This is the lower, black half of a cover over a robot's arm drive. It must come off from below for access to the motor's plugs, and it must let heat out: allow for about 100 W.

Origin: the drive's axis at the leg's end face, with x along the drive, y across and z up. Below the axis the leg's face is a half disc of 95 mm radius, with M4 threads at y = ±88, z = −20.

The upper half ends at z = −12. Its rim is 168 mm wide with a rounded nose at x = 381. It holds M5 threaded inserts at (63, ±77), (252, ±66) and (370, 0), open downward.

The motor's underside is at z = −50. Two angled plugs hang from it to z = −90, at x = 179, y = −22 and at x = 203, y = 22. Their cables come from the leg on both sides.

Motor and plugs are sealed, so openings are allowed. Dry hall. Make 450 a year.

Heat and access shape this half. Three bent slits on each side, 44 mm apart, let air through. They taper from about 10 to 3 mm and widen outward, so that slides in the mould can draw them.

The slits alone don't let out 100 W. The six have 41 cm² in all, within 98 mm of height, and the cover has no outlet higher up. With the air inside 15 K warmer than the hall, they carry off about 3 W and the skin of both halves about 15 W. At 100 W the air would settle some 70 K above the hall, far over the 40 °C for which servo motors are usually rated. So an 80 mm, 24 V fan, 25 mm thick, sits above the floor and blows in 25 m³/h against 20 Pa, through eight floor slots at most 6 mm wide, 25 cm² in all. The air then leaves by the slits and takes 100 W at 13 K, which keeps it within 40 °C in a hall of up to 27 °C.

The fan stands on a round collar, without which it would draw the warm air round again. Four posts take its thread-forming screws, 4 × 35 mm, from above. Its top is at z = −127, 37 mm below the plugs. The mould forms slots, collar and posts in its main direction of draw.

The fan's lead is 300 mm long and ends in a two-pole plug, so that the half still comes off. A wire guard on the fan's top, held by the same four screws, keeps lead and fingers out of the blades. The leg's designer is asked for the supply: 24 V, 0.2 A, on a 4 mm cable that leaves the leg beside the motor's cables and ends in the mating socket.

The five M5 screws go in from below. Each sits in a round-backed channel, 12 mm wide at its back, that opens to the outside. A driver reaches the head, and the mould forms the channel in its main direction of draw. Under each head are 4 mm of plastic.

The shell is 3 mm ABS, moulded in black. It hangs to z = −193, well below the plugs at −90. Toward the leg it narrows in a trumpet-shaped neck to meet the half-round flange of 95 mm radius, which has two holes for M4.

The rim is 167 mm wide with its nose at x = 377, just inside the upper half's edge. Radii of 1.5 mm at the flange and 2 mm inside at the channels ease the corners.

The part in build123d (millimetres):

```python
"""Lower pod shell. The axes are the brief's, but x starts 98 mm further in: the leg's end face lies at x = LEG_FACE."""

import functools
import math
from build123d import *

CLEAR = {3: 3.4, 4: 4.5, 5: 5.5, 6: 6.6, 8: 9, 10: 11}
LEG_R = 95
LEG_FACE = 98
SEAM_Z, POD_WALL, POD_STRAIGHT, MOULD_DRAFT = -12, 3, 200, 0.7
MOULD_SLOPE = math.tan(math.radians(MOULD_DRAFT))
UPPER_ROWS = ((-12, 84, 479, 2.3), (2, 83.6, 476, 2.3), (16, 83.1, 469, 2.3), (30, 82.3, 457, 2.4), (45, 80.5, 437, 2.5), (57, 77, 415, 2.5), (67, 71, 391, 2.6), (74, 63, 369, 2.6), (78, 54, 350, 2.6), (80, 42, 330, 2.6))
LOWER_ROWS = ((-12, 83.5, 475, 2.3), (-40, 82, 468, 2.1), (-68, 78, 455, 2), (-95, 72, 430, 2), (-120, 65, 398, 2), (-145, 56, 361, 2), (-170, 44, 318, 2), (-184, 34, 291, 2), (-190, 26, 278, 2), (-193, 17, 266, 2))
NECK = ((90, 88), (103, 90), (120, 97), (140, 116), (155, 143), (165, 172), (172, 205))  # x, and radius from the drive's axis
NECK_EDGE = 7
FLANGE_ROOT = 1.5  # the radius between a flange and the wall
POST_ROOT = 2  # and that between a screw post and the wall
FLANGE_T, FLANGE_TOP, FLANGE_CORNER, POD_SCREW = 4.4, 93, 5, 4
GATE_W, GATE_RELIEF = 7, 0.8  # the gate on a flange's end, and the room for its vestige in the other shell
FLANGE_SCREWS = ((86, 85), (88, -20))  # across and high: upper shell, lower shell
SEAM_SCREWS = ((161, 77, 90), (161, -77, -90), (350, 66, 80), (350, -66, -80), (468, 0, 0))  # x, y, the way the channel opens
CHANNEL_R, CHANNEL_FLARE, CHANNEL_DRAFT, SEAM_SCREW, SEAM_SEAT = 6, 22, 1, 5, 4
INSERT_D, INSERT_L, BOSS_WALL = 6, 8, 2.5
VENT = ((199, -34), (186, -44), (185, -51), (218.5, -132), (221.5, -131), (195, -51), (200, -39))
VENT_COUNT, VENT_PITCH = 3, 44
FAN_X, FAN_Z, FAN_BORE, FAN_COLLAR = 220, -152, 76, 1.5  # the middle and the underside of an 80 mm fan, 25 thick; its collar's bore and wall
FAN_SPAN, FAN_POST_D, FAN_CORE, FAN_CORE_L = 71.5, 8, 3.2, 11  # for thread-forming screws 4 x 35
FAN_SLOT, FAN_SLOT_COUNT, FAN_SLOT_PITCH = 6, 8, 9  # in the floor below it
FAN_HOLES = [(FAN_X + along * FAN_SPAN / 2, across * FAN_SPAN / 2) for along in (-1, 1) for across in (-1, 1)]


def polar(r, angle):
    return r * math.cos(math.radians(angle)), r * math.sin(math.radians(angle))


def spun(*points):
    """A solid of revolution about Z through (radius, height) points."""
    with BuildPart() as part:
        with BuildSketch(Plane.XZ):
            Polygon(*points, align=None)
        revolve(axis=Axis.Z)
    return part.part


def sides(shape):
    """The faces that stand upright."""
    return [face for face in shape.faces() if abs(face.normal_at().Z) < 1e-6]


def blended(rows, per_step):
    """Rows in between the given ones, on a smooth curve through them."""
    ends = [[2 * a - b for a, b in zip(rows[0], rows[1])], *rows, [2 * a - b for a, b in zip(rows[-1], rows[-2])]]
    between = lambda a, b, c, d, t: b + t * (c - a + t * (2 * a - 5 * b + 4 * c - d + t * (3 * b - 3 * c + d - a))) / 2
    return [tuple(between(*column, k / per_step) for column in zip(*ends[i : i + 4])) for i in range(len(rows) - 1) for k in range(per_step)] + [rows[-1]]


def inner_rows(rows, wall):
    """The rows of the face that lies one wall inside."""
    fine, way = blended(rows, 60), math.copysign(1, rows[-1][0] - SEAM_Z)
    inner = []
    for z, _, _, full in rows:
        z -= way * wall * ((z - SEAM_Z) / (rows[-1][0] - SEAM_Z)) ** 4
        near = [(row, math.sqrt(wall**2 - (row[0] - z) ** 2)) for row in fine if abs(row[0] - z) < wall + 1e-9 and wall**2 >= (row[0] - z) ** 2]
        inner.append((z, min(row[1] - gap for row, gap in near), min(row[2] - gap for row, gap in near), full))
    return inner


def waterline(z, half, nose, full):
    """One level of a pod: straight sides that close in a rounded nose."""
    back, bend = LEG_FACE - 20, min(POD_STRAIGHT, nose - 2.2 * half)
    side = [(back + (bend - back) * k / 3, half) for k in range(3)]
    side += [(bend + (nose - bend) * t, half * (1 - t**full) ** (1 / full)) for t in (0, 0.2, 0.4, 0.58, 0.73, 0.85, 0.935, 0.984)]
    points = [(x, -y, z) for x, y in side] + [(nose, 0, z)] + [(x, y, z) for x, y in side[::-1]]
    skin = Edge.make_spline([Vector(p) for p in points], parameters=list(range(len(points))))
    return Wire([skin, Edge.make_line(points[-1], points[0])])


@functools.cache
def hull(rows, wall=0):
    """A half pod's outer body, or with a wall the room in it, which runs on past the seam."""
    way = math.copysign(1, rows[-1][0] - SEAM_Z)
    rows = list(inner_rows(rows, wall) if wall else rows)
    rows[0] = (SEAM_Z - way * wall / 3, *rows[0][1:])
    return Solid.make_loft([waterline(*row) for row in blended(rows, 2)])


def neck(inset):
    """All that lies inside the trumpet by which the lower shell narrows to the leg."""
    curve, far = Edge.make_spline([Vector(p) for p in NECK]), 2 * UPPER_ROWS[0][2]
    points = [curve @ (k / 8) + (curve % (k / 8)).rotate(Axis.Z, -90) * inset for k in range(9)]
    with BuildPart(mode=Mode.PRIVATE) as trumpet:
        with BuildSketch():
            with BuildLine():
                Spline(*points)
                Polyline(points[-1], (far, points[-1].Y), (far, 0), (points[0].X, 0), points[0])
            make_face()
        revolve(axis=Axis.X)
    return Rot(90, 0, 0) * trumpet.part


@functools.cache
def keel(wall):
    """The lower hull, cut to its neck and rounded there."""
    with BuildPart(mode=Mode.PRIVATE) as part:
        add(hull(LOWER_ROWS, wall))
        add(neck(wall), mode=Mode.INTERSECT)
        trumpet = part.faces().filter_by(GeomType.REVOLUTION)
        fillet([e for f in trumpet for e in f.edges() if e.bounding_box().max.X > LEG_FACE], NECK_EDGE - wall)
    return part.part


def post(r, flare, start, end, opening):
    """An upright round-backed prism that opens toward +x and widens from start to end."""
    def outline(z, radius):
        foot, reach = polar(radius, 90 + flare), 5 * CHANNEL_R
        tip = (reach, foot[1] + (reach - foot[0]) * math.tan(math.radians(flare)))
        with BuildSketch(Plane.XY.offset(z), mode=Mode.PRIVATE) as sketch:
            with BuildLine():
                Polyline(foot, tip, (tip[0], -tip[1]), (foot[0], -foot[1]))
                ThreePointArc((foot[0], -foot[1]), (-radius, 0), foot)
            make_face()
        return sketch.sketch

    with BuildPart(mode=Mode.PRIVATE) as prism:
        extrude(outline(start, r), amount=end - start, dir=(0, 0, 1))
        draft(sides(prism), Plane((0, 0, start), z_dir=(0, 0, start - end)), opening)
    return prism.part


def at_seam_screws(shape):
    return [Pos(x, y) * Rot(0, 0, way) * shape for x, y, way in SEAM_SCREWS]


def flange_back(z):
    return LEG_FACE + FLANGE_T - abs(z - SEAM_Z) * MOULD_SLOPE


def pod_flange(upper):
    """The flange by which a shell is screwed to the leg, before its opening is cut."""
    far = FLANGE_TOP if upper else -LEG_R
    with BuildPart(mode=Mode.PRIVATE) as flange:
        with BuildSketch(Plane.YZ.offset(LEG_FACE)) as outline:
            if upper:
                narrow = LEG_R - (far - SEAM_Z) * MOULD_SLOPE
                Polygon((-LEG_R, SEAM_Z), (LEG_R, SEAM_Z), (narrow, far), (-narrow, far), align=None)
                fillet(outline.vertices().group_by(Axis.Y)[-1], FLANGE_CORNER)
            else:
                Circle(LEG_R)
                with Locations((0, SEAM_Z)):
                    Rectangle(2 * LEG_R, 2 * LEG_R, align=(Align.CENTER, Align.MIN), mode=Mode.SUBTRACT)
        extrude(amount=FLANGE_T + 1)
        split(bisect_by=Plane((flange_back(SEAM_Z), 0, SEAM_Z), z_dir=(1, 0, MOULD_SLOPE if upper else -MOULD_SLOPE)), keep=Keep.BOTTOM)
    return flange.part


def gate_relief(upper):
    """The upper shell is gated at +y and relieved at -y, the lower one the other way round."""
    with BuildPart(mode=Mode.PRIVATE) as relief:
        with Locations((LEG_FACE, -LEG_R if upper else LEG_R, SEAM_Z)):
            Box(4 * FLANGE_T, 2 * (GATE_W + 2), 2 * GATE_RELIEF)
        add(pod_flange(upper), mode=Mode.INTERSECT)
    return relief.part


def flange_pins(upper):
    """The screw holes of a flange, as pins that run on toward -x."""
    across, high = FLANGE_SCREWS[not upper]
    return [Solid.make_cone(CLEAR[POD_SCREW] / 2 + 0.3, CLEAR[POD_SCREW] / 2, FLANGE_T + 10, Plane((LEG_FACE - 10, way * across, high), z_dir=(1, 0, 0))) for way in (-1, 1)]


def vent_blades(way):
    """The vent slits of one side, as blades that widen outward."""
    root, tip = LOWER_ROWS[0][1] + 5, LOWER_ROWS[0][1] / 2
    with BuildPart(mode=Mode.PRIVATE) as blade:
        with BuildSketch(Plane.XZ.offset(-way * tip)) as slit:
            Polygon(*VENT, align=None)
            fillet(slit.vertices(), 1)
        extrude(amount=root - tip, dir=(0, way, 0))
        draft([f for f in blade.faces() if abs(f.normal_at().Y) < 1e-6], Plane((0, way * tip, 0), z_dir=(0, -way, 0)), MOULD_DRAFT)
    return [Pos(k * VENT_PITCH, 0, 0) * blade.part for k in range(VENT_COUNT)]


def fan_seat():
    """The collar that joins the fan to the floor, and its screw posts; all thicken downward."""
    low, inner, outer = LOWER_ROWS[-1][0], FAN_BORE / 2, FAN_BORE / 2 + FAN_COLLAR
    lean = (FAN_Z - low) * MOULD_SLOPE
    collar = spun((inner - lean, low), (outer + lean, low), (outer, FAN_Z), (inner, FAN_Z))
    return [Pos(FAN_X, 0, 0) * collar, *(Solid.make_cone(FAN_POST_D / 2 + lean, FAN_POST_D / 2, FAN_Z - low, Plane((x, y, low))) for x, y in FAN_HOLES)]


def fan_pins():
    """The screw holes of the fan's posts."""
    return [Solid.make_cylinder(FAN_CORE / 2, FAN_CORE_L + 1, Plane((x, y, FAN_Z - FAN_CORE_L))) for x, y in FAN_HOLES]


def fan_slots():
    """The floor slots, as blades that narrow upward and keep inside the fan's collar."""
    low, blades = LOWER_ROWS[-1][0] - 1, []
    for k in range(FAN_SLOT_COUNT):
        x = (k - (FAN_SLOT_COUNT - 1) / 2) * FAN_SLOT_PITCH
        length = 2 * math.sqrt((FAN_BORE / 2 - 1) ** 2 - (abs(x) + FAN_SLOT / 2) ** 2)
        with BuildPart(mode=Mode.PRIVATE) as blade:
            with BuildSketch(Plane.XY.offset(low)):
                with Locations((FAN_X + x, 0)):
                    RectangleRounded(FAN_SLOT, length, 2)
            extrude(amount=FAN_Z - low)
            draft(sides(blade), Plane((0, 0, low), z_dir=(0, 0, 1)), MOULD_DRAFT)
        blades.append(blade.part)
    return blades


def past_leg(shape):
    return shape.split(Plane.YZ.offset(LEG_FACE), keep=Keep.TOP)


def flange_root(body):
    """The edges in which the wall meets the back of its flange."""
    walls = [face for face in body.faces() if face.bounding_box().max.X > LEG_FACE + 2 * FLANGE_T and abs(face.center().Z - SEAM_Z) > 1]
    return [edge for face in walls for edge in face.edges() if edge.bounding_box().max.X < LEG_FACE + FLANGE_T + 1]


def post_roots(room):
    """The edges in which the screw posts meet the wall."""
    skin = room.faces().sort_by(SortBy.AREA)[-1]
    return [edge for wire in skin.inner_wires() for edge in wire.edges() if edge.bounding_box().size.Z > 1]


@functools.cache
def pod_outside(upper):
    """A shell as a solid body, with its flange and its screw channels."""
    with BuildPart(mode=Mode.PRIVATE) as body:
        add(past_leg(hull(UPPER_ROWS) if upper else keel(0)))
        add(pod_flange(upper))
        fillet(flange_root(body.part), FLANGE_ROOT)
        if not upper:
            add(at_seam_screws(post(CHANNEL_R, CHANNEL_FLARE, SEAM_Z - SEAM_SEAT, LOWER_ROWS[-1][0], CHANNEL_DRAFT)), mode=Mode.SUBTRACT)
    return body.part


@functools.cache
def pod_room(upper):
    """The room in a shell, less its bosses, with the holes of the seam screws."""
    with BuildPart(mode=Mode.PRIVATE) as room:
        if upper:
            add(hull(UPPER_ROWS, POD_WALL))
            top, seat = UPPER_ROWS[-1][0], SEAM_Z + INSERT_L + 1
            pin = spun((0, SEAM_Z), (INSERT_D / 2, SEAM_Z), (INSERT_D / 2, seat), (INSERT_D / 2 - 0.009 * (top - seat), top), (0, top))
            add(at_seam_screws(post(INSERT_D / 2 + BOSS_WALL, 0, SEAM_Z, top, MOULD_DRAFT) - pin), mode=Mode.SUBTRACT)
            fillet(post_roots(room.part), POST_ROOT)
        else:
            add(keel(POD_WALL))
            add(at_seam_screws(post(CHANNEL_R + POD_WALL, CHANNEL_FLARE, SEAM_Z, LOWER_ROWS[-1][0], CHANNEL_DRAFT)), mode=Mode.SUBTRACT)
            fillet(post_roots(room.part), POST_ROOT)
            add(fan_seat(), mode=Mode.SUBTRACT)
            add([Solid.make_cylinder(CLEAR[SEAM_SCREW] / 2 + 0.15, SEAM_SEAT + 1, Plane((x, y, SEAM_Z - SEAM_SEAT))) for x, y, _ in SEAM_SCREWS])
    return room.part


with BuildPart() as shell:
    add(pod_outside(False))
    add(pod_room(False), mode=Mode.SUBTRACT)
    add([*flange_pins(False), gate_relief(False), *vent_blades(-1), *vent_blades(1)], mode=Mode.SUBTRACT)
    add([*fan_pins(), *fan_slots()], mode=Mode.SUBTRACT)

result = shell.part
```
